- The power button in a drone battery's lid: a thumb presses it to work a small switch underneath.
- Heights are above the ground, on the button's axis.
- Lid: a round hole of 10.4 mm. The stop face under the lid is at 84.2 and 13 mm across; the outside is at about 86.
- Circuit board: top face at 81.
- Switch: case 5 x 5 mm, top at 82.1. The plunger's top is at 82.5; it moves 0.25 mm and needs 3.4 N.
- A foam pad, 3 x 3 mm, lies between button and plunger and is 0.7 mm thick when squeezed at rest.
- It must not fall out, rattle or hold the switch down.
- 50,000 a year, for outdoor use.

The foam pad sets the key height: 82.5 + 0.7 puts the end of the stem at 83.2. The pad takes up the tolerances between lid and board, and its push keeps the button up against the lid, so it doesn't rattle.

The button is 10 mm across, which leaves 0.2 mm all round in the hole. A flange 12.4 mm across and 1.2 mm thick rests under the stop face at 84.2 and keeps it from falling out. The flange's underside is 2 mm above the board, well over the 0.65 mm or so that pad and switch give.

It is an injection moulding in PC-ABS. I hollow it out round the 3 mm stem, so the top is 1.2 to 1.5 mm thick. It will still sink a little over the stem, which is 3.2 mm thick at its root. The top is dished by 0.3 mm, so that a thumb finds it, and the sink falls in the middle of the dish, where it does no harm. All of it is round about one axis, so it fits at any angle and the tool simply opens along that axis.

The model, in FreeCAD:

```python
"""Battery button."""

import FreeCAD as App
import Part
from FreeCAD import Vector

WALL = 1.2
BUTTON_D = 10
BUTTON_SEAT = 84.2
SWITCH = (5, 5, 1.1, 1.5)
PORT_Y = 7
PORT_EAR = (21.6, PORT_Y, 12)
BATTERY_BOARD = ((17.5, -40, 49.2, PORT_EAR), 80, 1.0, [(14.6, 46.4)])  # outline, height of its underside, thickness, screws
BUTTON_PAD = (3, 3, 1)  # foam, squeezed 30%: it takes up the tolerances between button and switch
BUTTON_STEM_Z = BATTERY_BOARD[1] + BATTERY_BOARD[2] + SWITCH[3] + 0.7 * BUTTON_PAD[2]


def turned(points):
    """An (r, z) outline revolved about z."""
    wire = Part.makePolygon([Vector(r, 0, z) for r, z in points + points[:1]])
    return Part.Face(wire).revolve(Vector(0, 0, 0), Vector(0, 0, 1), 360)


stem, r = BUTTON_STEM_Z, BUTTON_D / 2
button = turned([(0, stem), (1.5, stem), (1.6, 84.7), (r - 1.3, 84.7), (r - 1.2, BUTTON_SEAT - WALL), (r + 1.2, BUTTON_SEAT - WALL),
                 (r + 1.2, BUTTON_SEAT), (r, BUTTON_SEAT), (r - 0.05, 85.9), (r - 0.5, 86.2), (0, 85.9)])

result = button
Part.show(result)
```
